We need the front half of a small home robot's body skin, 3,000 a year. Sizes in mm from the floor under the body's middle; x to its left, y to the back.

- Styled outline: radius 136 at z = 85, arcs of radius 460 below and 188 above, from z = 5 to 249.
- Rear half: meets it at y = 0 with a recess 2.75 deep inside a 1.4 lip. Its two 2.9 mm screws come from behind at x = ±46, z = 228, and pull against y = −28.
- Base tray: underside at z = 10.5 at radius 112, rising 3° outward. Screw bores at radius 118, at 0 and ±66° from the front.
- Two panes, 19.7 by 61.7, at ±45°, centred on z = 48.
- Microphone nose: 4.5 bore along y at x = 58, z = 60, seat at y = −116.5.
- A 73 mm collar turns in the neck opening.

A hand may hold the body against 100 N. Indoor use, wiped clean.

The skin must look clean, meet its other half closely and take a firm grip. I mould it in ABS with a 3 mm wall and draw it off toward the front.

- The microphone bore and both screw bosses run along that draw, so plain pins form them. The bosses have 18 mm deep pilot holes.
- The two pane openings lie at 45° to the draw. Steel from both mould halves meets aslant in them, which saves two slides.
- A ledge turns in under the tray and takes the three screws from below, out of sight. Its screw holes run across the draw, so a side core forms the underside.
- A tongue 1.4 mm thick and 2.5 mm long enters the rear half's recess. It keeps the seam level and leaves 0.25 mm at its end.
- The neck opening is 74.6 mm across, which leaves the turning collar 0.8 mm all round.

CAD program (CadQuery, mm):

```python
"""Front shell."""

import math
import cadquery as cq

DRAFT, RIB_DRAFT = 1, 0.6
RIB_COVE = 0.8
BOSS, PILOT, CLEAR = 6, 2.3, 3.2  # for 2.9 mm thread-forming screws
BODY_R, WAIST_Z = 136, 85
SHOULDER_ARC, SKIRT_ARC = 188, 460  # radii of the outline above and below the waist
SKIRT_Z, SKIRT_EDGE = 5, 2
NECK_Z, NECK_R = 249, 37.3
WALL = 3
LIP, LIP_PLAY = 2.5, 0.25  # step joint between shells
FLANGE_Z, FLANGE_R, FLANGE_SLOPE = 8, 112, 3  # ledge under the tray
SKIRT_IN = 126.4
SHELL_SCREW_R, SHELL_SCREW_ANGLES = 118, (-66, 0, 66)  # from the shell's middle
TIE_X, TIE_Z, TIE_Y = 46, 228, -28  # the two screws that draw the shells together
SLOT_W, SLOT_H, SLOT_Z, SLOT_CORNER, SLOT_ANGLE = 20, 62, 48, 1.5, 45
PORT_D, PORT_X, PORT_Z = 4.5, 58, 60
PORT_SEAT, PORT_BOSS = -116.5, 7.3  # for the microphone behind it
FLOOR_Z = 10.5
FLOOR = 3.5
FLOOR_TOP = FLOOR_Z + FLOOR


def sin(angle):
    return math.sin(math.radians(angle))


def cos(angle):
    return math.cos(math.radians(angle))


def body_radius(z, inset=0):
    arc = SHOULDER_ARC if z > WAIST_Z else SKIRT_ARC
    return BODY_R - arc + math.sqrt((arc - inset) ** 2 - (z - WAIST_Z) ** 2)


def outline(z, inset=0):
    """A point of the egg's section, this far inside its outer face."""
    return (body_radius(z, inset), z)


def middle(z):
    """The height halfway between z and the waist."""
    return (z + WAIST_Z) / 2


def egg(inset, low=0, high=NECK_Z + 2):
    """The body as one solid, this far inside its outer face."""
    return (
        cq.Workplane("XZ")
        .moveTo(0, low)
        .lineTo(*outline(low, inset))
        .threePointArc(outline(middle(low), inset), outline(WAIST_Z, inset))
        .threePointArc(outline(middle(high), inset), outline(high, inset))
        .lineTo(0, high)
        .close()
        .revolve(360, (0, 0), (0, 1))
    )


def ledge_cove():
    """The start, middle and end of the cove between the sloping ledge and the wall."""
    run, drop = FLANGE_R - BODY_R + SKIRT_ARC, WAIST_Z - FLOOR_Z
    arc = SKIRT_ARC - WALL - RIB_COVE
    off = run * sin(FLANGE_SLOPE) + drop * cos(FLANGE_SLOPE) - RIB_COVE
    reach = drop * sin(FLANGE_SLOPE) - run * cos(FLANGE_SLOPE) + math.sqrt(arc**2 - off**2)
    start = (FLANGE_R + reach * cos(FLANGE_SLOPE), FLOOR_Z + reach * sin(FLANGE_SLOPE))
    x, z = start[0] - RIB_COVE * sin(FLANGE_SLOPE), start[1] + RIB_COVE * cos(FLANGE_SLOPE)
    wall_angle = math.degrees(math.asin((z - WAIST_Z) / arc))
    half_way = (wall_angle + FLANGE_SLOPE - 90) / 2
    return (
        start,
        (x + RIB_COVE * cos(half_way), z + RIB_COVE * sin(half_way)),
        (x + RIB_COVE * cos(wall_angle), z + RIB_COVE * sin(wall_angle)),
    )


def half_body():
    """The wall and the foot ledge of the front shell."""
    cove_start, cove_middle, cove_end = ledge_cove()
    # where the neck's bore meets the inside of the wall
    bore_z = WAIST_Z + math.sqrt((SHOULDER_ARC - WALL) ** 2 - (NECK_R - BODY_R + SHOULDER_ARC) ** 2)
    skirt_foot = (SKIRT_IN + 0.1 * (FLANGE_Z - SKIRT_Z) / FLANGE_Z, SKIRT_Z)

    section = (
        cq.Sketch()
        .segment(skirt_foot, outline(SKIRT_Z))
        .arc(outline(SKIRT_Z), outline(middle(SKIRT_Z)), outline(WAIST_Z))
        .arc(outline(WAIST_Z), outline(middle(NECK_Z)), outline(NECK_Z))
        .segment(outline(NECK_Z), (NECK_R, NECK_Z))
        .segment((NECK_R, NECK_Z), (NECK_R, bore_z))
        .arc((NECK_R, bore_z), outline(middle(bore_z), WALL), outline(WAIST_Z, WALL))
        .arc(outline(WAIST_Z, WALL), outline(middle(cove_end[1]), WALL), cove_end)
        .arc(cove_end, cove_middle, cove_start)
        .segment(cove_start, (FLANGE_R, FLOOR_Z))
        .segment((FLANGE_R, FLOOR_Z), (FLANGE_R, FLANGE_Z))
        .segment((FLANGE_R, FLANGE_Z), (SKIRT_IN, FLANGE_Z))
        .segment((SKIRT_IN, FLANGE_Z), skirt_foot)
        .assemble()
    )
    for corner, radius in ((outline(SKIRT_Z), SKIRT_EDGE), ((SKIRT_IN, FLANGE_Z), RIB_COVE)):
        section = section.reset().vertices(cq.selectors.NearestToPointSelector((*corner, 0))).fillet(radius)
    section.reset()

    screws = [(SHELL_SCREW_R * sin(a), -SHELL_SCREW_R * cos(a)) for a in SHELL_SCREW_ANGLES]
    holes = (
        cq.Workplane("XY", origin=(0, 0, SKIRT_Z))
        .pushPoints(screws)
        .circle(CLEAR / 2)
        .extrude(FLOOR_TOP - SKIRT_Z)
    )
    return cq.Workplane("XZ").placeSketch(section).revolve(180, (0, 0), (0, -1)).cut(holes)


def seam_strip(outer, inner, margin):
    """One strip of the step joint, on the plane between the shells."""
    low, high = FLOOR_TOP + margin, NECK_Z - 5 - margin
    return (
        cq.Workplane("XZ")
        .moveTo(*outline(low, outer))
        .threePointArc(outline(middle(low), outer), outline(WAIST_Z, outer))
        .threePointArc(outline(middle(high), outer), outline(high, outer))
        .lineTo(*outline(high, inner))
        .threePointArc(outline(middle(high), inner), outline(WAIST_Z, inner))
        .threePointArc(outline(middle(low), inner), outline(low, inner))
        .close()
        .extrude(-LIP)
    )


ties = [(side * TIE_X, TIE_Z) for side in (-1, 1)]
tie_plane = cq.Workplane("XZ", origin=(0, TIE_Y, 0))
port_plane = cq.Workplane("XZ", origin=(0, PORT_SEAT, 0))

tie_bosses = tie_plane.pushPoints(ties).circle(BOSS / 2).extrude(BODY_R / 2 + TIE_Y, taper=-RIB_DRAFT)
port_boss = port_plane.pushPoints([(PORT_X, PORT_Z)]).circle(PORT_BOSS / 2).extrude(BODY_R + PORT_SEAT, taper=-DRAFT)
bosses = tie_bosses.union(port_boss).intersect(egg(WALL / 2))

strip = seam_strip(WALL / 2 + LIP_PLAY / 2, WALL, 1)
shell = half_body().union(strip).union(strip.mirror("YZ")).union(bosses)

# cored holes for the thread-forming screws
pilots = tie_plane.pushPoints(ties).circle(PILOT / 2).extrude(18, taper=RIB_DRAFT)
shell = shell.cut(pilots)

# the slots stand square to the body, either side of its front
lean = math.asin((SLOT_Z - WAIST_Z) / SKIRT_ARC)
slot_plane = cq.Plane(
    origin=(0, -body_radius(SLOT_Z), SLOT_Z),
    xDir=(1, 0, 0),
    normal=(0, -math.cos(lean), math.sin(lean)),
)
slot = (
    cq.Workplane(slot_plane)
    .workplane(offset=-2 * WALL)
    .placeSketch(cq.Sketch().rect(SLOT_W, SLOT_H).vertices().fillet(SLOT_CORNER).reset())
    .extrude(2 * WALL + 2, taper=-DRAFT)
)
for side in (-1, 1):
    shell = shell.cut(slot.rotate((0, 0, 0), (0, 0, 1), side * SLOT_ANGLE))

port = port_plane.pushPoints([(PORT_X, PORT_Z)]).circle(PORT_D / 2).extrude(BODY_R + PORT_SEAT, taper=-RIB_DRAFT)
result = shell.cut(port)
```
